Design the strip that brings air to the little fingertip of a haptic glove and carries its touch cells; 200 a year. A 0.5 mm silicone film will be bonded over its skin side, closing channels and cells.

Follow its run. It starts 8 mm deep in a manifold slot, 12.2 mm wide and 2.2 mm high, whose rear 2.5 mm widens to 13.4 mm. Five bores at 2.2 mm pitch meet it there. It then hangs free over the finger; in a full fist the shortest way round to the thimble is about 170 mm. On the thimble's 20 mm deck it passes between two clamp legs 12.4 mm apart, 13.5 mm from the deck's rear, which must stop it from being pulled back. It turns down round the nose and back under the fingertip, onto a tongue 16 mm long. The cells should also touch both sides of the finger, whose flat underside is 12.4 mm wide. Pressure is 62 kPa.

A joint inside the thimble would be one more leak, so ribbon and fingertip panel are one piece of silicone, 1.5 mm thick and about 250 mm long. It is cut and engraved flat, where every channel can be reached. The free run is 180 mm, 10 mm more than a fist needs.

Five channels, 0.6 mm wide and 0.3 mm deep, lie at the manifold's 2.2 mm pitch. That leaves 1.6 mm between them for bonding the film, and 1.3 mm at each edge of the 12 mm strip.

At the rear, barbs widen it to 13.2 mm and catch in the slot's wide part. A collar, 14.4 mm wide, lies in front of the clamp legs and takes a tug.

The panel is 15 mm long, with a wing up each side of the finger. It has seven round cells of 2.8 mm below and two ovals of 3.8 by 2.4 mm on each wing. The middle channel feeds three cells, each other one two. The channel on each wing ends where it turns off to its two cells, 2.8 mm short of the wing's upper edge. If it ran on to that edge, it would leave a hole of 0.6 by 0.3 mm that the film doesn't close, and these cells wouldn't fill.

The part in CadQuery (millimetres):

```python
"""Short ribbon. Air ribbon and fingertip panel are one piece, with no joint in the thimble. Its skin closes the grooves and swells over the chambers. The collar lies before the clamp legs.
Drawn bent, as on a half-closed finger, in the finger's track frame: x runs toward the fingers and z out of the back of the hand. The manifold slot's rear is at x = -20.5, and the film's outer face there at z = 31."""

import math
import cadquery as cq

SIZES = {"short": (-4, (37, 24))}  # knuckle ahead of the track frame, phalanges
FINGER_BENDS = (30, 80, 30)
MEMBRANE = 0.5
FINGER_TIP = {"half": 10, "flat": 6.2, "reach": 25}  # the room's half height, half floor and length from the joint
STOP_WALL = 1.5
NOSE_R = 6
RIBBON_PLAY = 0.3
DECK_RISE = 6
DECK_TILT = 8
DECK_FRONT = 8
DECK_R = 3
PANEL_L, WING_R, WING_ANGLE, WING_L = 15, 4, 90, 5.6  # the ribbon's end is the tactile panel, with a wing at each side of the finger
PAD_TACTOR, PAD_PITCH, PAD_ROW, WING_TACTOR, WING_PITCH = 2.8, 3.8, 3.4, (3.8, 2.4), 5  # they rise 0.9 under a skin of 15 Shore A, which is stable up to 90 kPa
RIBBON_W, RIBBON_T, RIBBON_Z, COLLAR = 12, 1.5, 31, (3.5, 6.5, 14.4)
CHANNELS, CHANNEL_PITCH, CHANNEL_W, CHANNEL_DEPTH = 5, 2.2, 0.6, 0.3
RIBBON_LOOPS = {"short": (37, -2, 36)}  # centre and radius in the track frame
BRAKE_X = -26
BRAKE_L = 27
RIBBON_GRIP = 8
BARB = 0.6
BARB_L = 2.5


def point(frame, x=0, y=0, z=0):
    return (frame * cq.Location((x, y, z))).toTuple()[0]


def placed(part, frame):
    return cq.Workplane(obj=part.val().moved(frame))


def slab(x0, x1, half, z0, z1):
    return cq.Workplane("XY", origin=(x0, 0, z0)).box(x1 - x0, 2 * half, z1 - z0, centered=(False, True, False))


def both(x, y):
    return [(x, y), (x, -y)]


def spaced(count, pitch):
    return [(k - (count - 1) / 2) * pitch for k in range(count)]


def headings(wheels):
    return [math.atan2(b[1] - a[1], b[0] - a[0]) - math.asin((b[2] - a[2]) / math.dist(a[:2], b[:2])) for a, b in zip(wheels, wheels[1:])]


def on_wheel(wheel, heading, lift):
    x, z, r = wheel
    return x + (r - lift) * math.sin(heading), z - (r - lift) * math.cos(heading)


def wrap(wheel, arrive, leave):
    return math.copysign(((leave - arrive) * math.copysign(1, wheel[2])) % math.tau, wheel[2])


def wheel_in(frame, x, z, r=0):
    at = point(frame, x, 0, z)
    return at[0], at[2], r


def band_points(wheels, lift):
    """The ends of each straight stretch, with the middle of the arc between one stretch and the next."""
    turns, points = headings(wheels), []
    for k, heading in enumerate(turns):
        if k:
            points.append(on_wheel(wheels[k], turns[k - 1] + wrap(wheels[k], turns[k - 1], heading) / 2, lift))
        points += [on_wheel(wheels[k], heading, lift), on_wheel(wheels[k + 1], heading, lift)]
    return points


def trace(outline, points):
    outline = outline.lineTo(*points[1])
    for k in range(2, len(points), 3):
        outline = outline.threePointArc(points[k], points[k + 1]).lineTo(*points[k + 2])
    return outline


def band(wheels, low, high, width):
    under, over = band_points(wheels, low), band_points(wheels, high)[::-1]
    outline = trace(cq.Workplane("XZ").moveTo(*under[0]), under)
    outline = trace(outline.lineTo(*over[0]), over)
    return outline.close().extrude(width / 2, both=True)


def chain(digit):
    """The frame of each joint of a digit, in its track frame, before the first bend and after each."""
    knuckle, lengths = SIZES[digit]
    frames = [cq.Location((knuckle, 0, 0))]
    for length, bend in zip((0, *lengths), FINGER_BENDS):
        frames.append(frames[-1] * cq.Location((length, 0, 0), (0, 1, 0), bend))
    return frames


def ribbon_drop(tip):
    """Where the ribbon runs down through the thimble's nose, behind the wall that stops the fingertip."""
    return tip["reach"] + STOP_WALL + RIBBON_PLAY


def deck_on(tip):
    tilt = cq.Location((0, 0, 0), (0, 1, 0), DECK_TILT)
    return cq.Location((ribbon_drop(tip) - DECK_R - point(tilt, DECK_FRONT, 0, -DECK_R)[0], 0, tip["half"] + DECK_RISE)) * tilt


def deck_of(digit):
    return chain(digit)[-1] * deck_on(FINGER_TIP)


LAMINATE = MEMBRANE + RIBBON_T


def panel_on(tip):
    """The middle of the tactile panel, on the face that the finger touches."""
    return cq.Location((ribbon_drop(tip) + LAMINATE - NOSE_R - 0.6 - PANEL_L / 2, 0, LAMINATE - tip["half"]))


def ribbon_path(digit, end=-PANEL_L / 2):
    """From the manifold over the finger, under the nail cover, round the thimble's nose and back along its floor."""
    tip, deck, (x, z, r), nose = FINGER_TIP, deck_of(digit), RIBBON_LOOPS[digit], NOSE_R - LAMINATE
    last = chain(digit)[-1]
    return [(BRAKE_X + BRAKE_L / 2 - RIBBON_GRIP, RIBBON_Z, 0), (0, RIBBON_Z + 20, 20), (x, z, -r), wheel_in(deck, -13, -30, -30), wheel_in(deck, DECK_FRONT, -DECK_R, -DECK_R),
            wheel_in(last, ribbon_drop(tip) - nose, NOSE_R - tip["half"], -nose), wheel_in(last * panel_on(tip), end, 0)]


def wing_path(tip, end=WING_L):
    """Across the panel, from one wing to the other: from edge to edge, or from a lower end."""
    r = WING_R - LAMINATE
    x, _, z = point(cq.Location((tip["flat"], 0, r), (0, 1, 0), -WING_ANGLE), end, 0, -r)
    return [(x, z, 0), (tip["flat"], r, -r), (-tip["flat"], r, -r), (-x, z, 0)]


PAD_X, WING_FEED = -1.1, PANEL_L / 2 - 1.2  # from the panel's middle: the middle of its tactors, and where the outer channels turn off to the wings
PAD_TACTORS = [(PAD_X + x, 0) for x in spaced(3, PAD_PITCH)] + [at for x in spaced(2, PAD_PITCH) for at in both(PAD_X + x, PAD_ROW)]
PAD_CHANNELS = [[(WING_FEED, 0), PAD_TACTORS[0]], *([(WING_FEED, s * CHANNEL_PITCH), (PAD_PITCH, s * PAD_ROW), (PAD_X - PAD_PITCH / 2, s * PAD_ROW)] for s in (1, -1))]
WING_TACTORS = [PAD_X + x for x in spaced(2, WING_PITCH)]


def grooves(cells, lines, depth):
    width = CHANNEL_W + 0.1
    for line in lines:
        for a, b in zip(line, line[1:]):
            middle = ((a[0] + b[0]) / 2, (a[1] + b[1]) / 2)
            angle = math.degrees(math.atan2(b[1] - a[1], b[0] - a[0]))
            cells = cells.pushPoints([middle]).slot2D(math.dist(a, b) + width, width, angle).extrude(depth)
    return cells


def panel_chambers(tip):
    """Seven round and four oval air chambers, and the last stretch of the five channels that feed them."""
    depth = CHANNEL_DEPTH + 0.2
    path = wing_path(tip, WING_L / 2)  # the channels end at the middle of the wings' cells, so that the edges stay closed
    part = placed(band(path, MEMBRANE - 0.2, MEMBRANE + CHANNEL_DEPTH, CHANNEL_W), cq.Location((WING_FEED, 0, 0), (0, 0, 1), 90))
    part = part.cut(slab(0, PANEL_L, 2 * CHANNEL_PITCH - CHANNEL_W / 2, -LAMINATE, 0))
    pad = cq.Workplane("XY", origin=(0, 0, -MEMBRANE - CHANNEL_DEPTH)).pushPoints(PAD_TACTORS).circle(PAD_TACTOR / 2).extrude(depth)
    part = part.union(grooves(pad, PAD_CHANNELS, depth))
    for s in (1, -1):
        wing = cq.Location((0, s * tip["flat"], WING_R - LAMINATE), (1, 0, 0), s * WING_ANGLE) * cq.Location((0, s * WING_L / 2, RIBBON_T - CHANNEL_DEPTH - WING_R))
        cells = cq.Workplane("XY").pushPoints([(x, 0) for x in WING_TACTORS]).slot2D(*WING_TACTOR).extrude(depth)
        cells = grooves(cells, [[(WING_FEED, 0), (WING_TACTORS[0], 0)]], depth)
        part = part.union(placed(cells, wing))
    return part


BARBS = [(0, -RIBBON_W / 2), (BARB_L, -RIBBON_W / 2 - BARB), (BARB_L, RIBBON_W / 2 + BARB), (0, RIBBON_W / 2)]
digit = "short"

tip = FINGER_TIP
panel = chain(digit)[-1] * panel_on(tip)
low, high = MEMBRANE, LAMINATE

part = band(ribbon_path(digit), low, high, RIBBON_W)
barbs = cq.Workplane("XY", origin=(ribbon_path(digit)[0][0], 0, RIBBON_Z + low)).polyline(BARBS).close().extrude(high - low)
part = part.union(barbs)
part = part.union(placed(slab(COLLAR[0], COLLAR[1], COLLAR[2] / 2, low, high), deck_of(digit)))
part = part.union(placed(band(wing_path(tip), low, high, PANEL_L), panel * cq.Location((0, 0, 0), (0, 0, 1), 90)))

channel = band(ribbon_path(digit, WING_FEED), low - 0.2, low + CHANNEL_DEPTH, CHANNEL_W)
for y in spaced(CHANNELS, CHANNEL_PITCH):
    part = part.cut(channel.translate((0, y, 0)))
part = part.cut(placed(panel_chambers(tip), panel))

result = part
```
